- A robot's push rod pulls its forearm through this pin.
- Datum: outer face of the forearm's right lug. Two lugs, each bored 50 mm, have outer faces 128 mm apart and a 60 mm gap.
- Midway in the gap is the rod's bearing, 40 mm bore and 30.2 mm wide. Its inner ring must be clamped.
- In the left lug a loose sleeve with a 36 mm bore, 39 mm deep, reaches from the bearing to the lug's outer face. It has to be drawn against the bearing.
- Load: 57 kN at the bearing, reversing with every lift. The pin must not turn or creep out.
- Fitted from the right. Room round the bore on that face: 90 mm across.
- 300 per year.

The pin goes in from one side, so it steps down along its length: 50 mm through the right lug up to the bearing, 40 mm in the bearing, 36 mm in the sleeve. The first step is the shoulder on which the bearing ring is clamped.

The 40 mm journal is 29.2 mm long, 1 mm less than the bearing, so the sleeve presses on the ring and not on the pin. An M12 thread, 24 mm deep in the end, draws the sleeve up.

Taking half the load at the middle of each lug, the start of the 36 mm spigot sees 28.5 × 33 = 0.94 kN m, or 205 MPa without counting the sleeve's help. That calls for 42CrMo4, turned and ground.

The load reverses, so both steps have a 1 mm radius in their inner corners. At the bearing's shoulder, where no sleeve helps, 28.5 × 32 = 0.91 kN m makes 145 MPa in the 40 mm section; a sharp corner would about triple that to 435 MPa, over the 350 MPa or so that this steel, quenched and tempered, bears for good. With the radius, for which the bearing's rounded edge and the 1 mm ahead of the sleeve leave room, the shoulder sees about 330 MPa. The spigot's 205 MPa would still come to about 430 MPa if the M12 screw slackened. Drawn up with 40 kN, the sleeve takes 40 kN × 10 mm = 0.4 kN m before its face on the ring begins to open, which leaves the spigot 0.94 − 0.4 = 0.54 kN m, or about 250 MPa at its radius. So the screw, of class 8.8 or better, must be tightened to 80 N m and set in threadlocker.

An 84 × 8 mm head with three M6 screws stops it turning or creeping.

The model, in CadQuery:

```python
"""Tail pin, drawn from the head's outer face at z = 0 toward the left lug; the right lug's outer face, the datum, lies at z = 8."""

import math
import cadquery as cq

DRILL_POINT = 140
SLIP = 0.04
PRESS = 0.015
M6_CLEAR, M12_PITCH = 6.6, 1.75  # ISO 4762 and ISO 273
TAIL_BEARING = (40, 80, 30.2)
ROOT_FACES = (-199, -71)
TAIL_PIN_D, TAIL_SPIGOT, TAIL_HEAD, TAIL_SCREWS = 50, 36, (84, 8), (68, 3)
EDGE = 0.5

ROOT_SPAN = ROOT_FACES[1] - ROOT_FACES[0]
TAIL_SHOULDER = (ROOT_SPAN - TAIL_BEARING[2]) / 2
TAIL_JOURNALS, TAIL_FILLET = (TAIL_BEARING[0] + PRESS, TAIL_SPIGOT - SLIP), 1  # the fillet lies at the root of each journal

# steps (diameter, length) that follow the head
STEPS = [(TAIL_PIN_D - SLIP, TAIL_SHOULDER), (TAIL_JOURNALS[0], TAIL_BEARING[2] - 1), (TAIL_JOURNALS[1], 39)]

# turned piece, with a chamfer on each edge that stands out
pin = cq.Workplane("XY").circle(TAIL_HEAD[0] / 2).extrude(TAIL_HEAD[1]).edges("%CIRCLE").chamfer(EDGE)
z = TAIL_HEAD[1]
for d, length in STEPS:
    step = cq.Workplane("XY", origin=(0, 0, z)).circle(d / 2).extrude(length).faces(">Z").edges().chamfer(EDGE)
    pin = pin.union(step)
    if d in TAIL_JOURNALS:
        pin = pin.edges("%CIRCLE").filter(
            lambda e: abs(e.Center().z - z) < 0.01 and abs(e.radius() - d / 2) < 0.01
        ).fillet(TAIL_FILLET)
    z += length

# keeper screws
screws = (
    cq.Workplane("XY")
    .polarArray(TAIL_SCREWS[0] / 2, -90, 360, TAIL_SCREWS[1])
    .circle(M6_CLEAR / 2)
    .extrude(TAIL_HEAD[1] + 1)
)
pin = pin.cut(screws)

# end screw
tap_d, tap_depth = 12, 24
drill_r = (tap_d - M12_PITCH) / 2
drill_depth = tap_depth + 2 * M12_PITCH
point = drill_r / math.tan(math.radians(DRILL_POINT / 2))
end_screw = (
    cq.Workplane("XZ", origin=(0, 0, z))
    .polyline([
        (0, 0),
        (tap_d / 2, 0),
        (tap_d / 2, -tap_depth),
        (drill_r, -tap_depth),
        (drill_r, -drill_depth),
        (0, -drill_depth - point),
    ])
    .close()
    .revolve(360, (0, 0), (0, 1))
)

result = pin.cut(end_screw)
```
